A flat cable, 8 mm wide, rolls in a tray after a carriage that slides 236 mm inside a closed arm, and its moving end needs a support. The carriage's rear face offers two M3 threads, 5 mm in from its left edge and 17 and 27 below its top; a plastic duct goes on behind under the same screws. The cable's stick-on clip is 10 wide, 8 long and 2.5 high. Its foot belongs 58.5 above the carriage's top, centred 10 left of the edge and 6.5 ahead of the rear face. Below it, the tray's lip rises to 46.5. A motor case stands 11 ahead of the rear face, and the arm's roof is at 62.5. The cable pulls with about 1 N. Quantity: 150 a year.

The clip needs a small level shelf, high up and off to one side, with almost no load. A strip of 1.5 mm stainless sheet does that with one laser cut and one bend, and needs no paint.

The upright is 10 wide and runs up the carriage's rear face. At 48.5 above the carriage it widens to 25 toward the left, so it passes 2 mm over the tray's lip. The top is bent forward into a shelf 12 deep, which ends 0.5 mm short of the motor. With the clip on it the stack reaches 61, which leaves 1.5 under the roof.

From the upper screw to the shelf is 75 mm. A pull of 1 N bends a 10 x 1.5 strip over that length by 0.3 mm, which a rolling cable does not notice.

CAD program (OpenSCAD, mm):

```openscad
// Cable mast. Its zero lies on the carriage's rear face, level with the carriage's top and 5 in from its left edge, in line with the two screws; +X is to the right and +Y to the rear.

$fn = 96;
eps = 0.01;

CLEARANCE = 3.4;  // M3
FLAT_X = -236;
FLAT_CLIP = [10, 8, 2.5];
SLIDE_Y = [197, 272];
SLIDE_Z = [450, 496];
// carries the flat cable's moving end
MAST_T = 1.5;
MAST_X = [-226, -216];
MAST_Z = [457, 544.5, 554.5];
MAST_SHELF = 12;
DUCT_PAD = 2;
MAST = [(MAST_X[0] + MAST_X[1]) / 2, SLIDE_Y[1], SLIDE_Z[1]];
MAST_SCREWS = [for (z = [469, 479]) [MAST.x, SLIDE_Y[1] + MAST_T + DUCT_PAD, z]];

foot = MAST_Z[0];
arm = MAST_Z[1];
top = MAST_Z[2];
back = SLIDE_Y[1] + MAST_T;
tip = FLAT_X - FLAT_CLIP[0] / 2;
corner_r = 1.5;

function arc(centre, r, from, to, steps = 24) =
    [for (i = [0 : steps])
        let (a = from + (to - from) * i / steps)
        centre + r * [cos(a), sin(a)]];

// The section of a bent strip, with an inside radius of its thickness
module folded() {
    bend = [back - 2 * MAST_T, top - 2 * MAST_T];
    polygon(concat(
        [[back, foot]],
        arc(bend, 2 * MAST_T, 0, 90),
        [[back - MAST_SHELF, top], [back - MAST_SHELF, top - MAST_T]],
        arc(bend, MAST_T, 90, 0),
        [[back - MAST_T, foot]]
    ));
}

// The space beside the post and below the arm
module below_arm() {
    polygon(concat(
        [[tip - eps, foot - eps], [MAST_X[0], foot - eps]],
        arc([MAST_X[0] - corner_r, arm - corner_r], corner_r, 0, 90),
        [[tip - eps, arm]]
    ));
}

// Clearance holes
module clear(points, grip) {
    for (p = points)
        translate(p)
            rotate([90, 0, 0])
                cylinder(d = CLEARANCE, h = grip + eps);
}

// It reaches over the tray, and holds the flat cable's upper run level
translate(-MAST)
    difference() {
        translate([tip, 0, 0])
            rotate([90, 0, 90])
                linear_extrude(MAST_X[1] - tip)
                    folded();
        translate([0, back + eps, 0])
            rotate([90, 0, 0])
                linear_extrude(MAST_T + 2 * eps)
                    below_arm();
        clear(MAST_SCREWS, DUCT_PAD + MAST_T);
    }
```
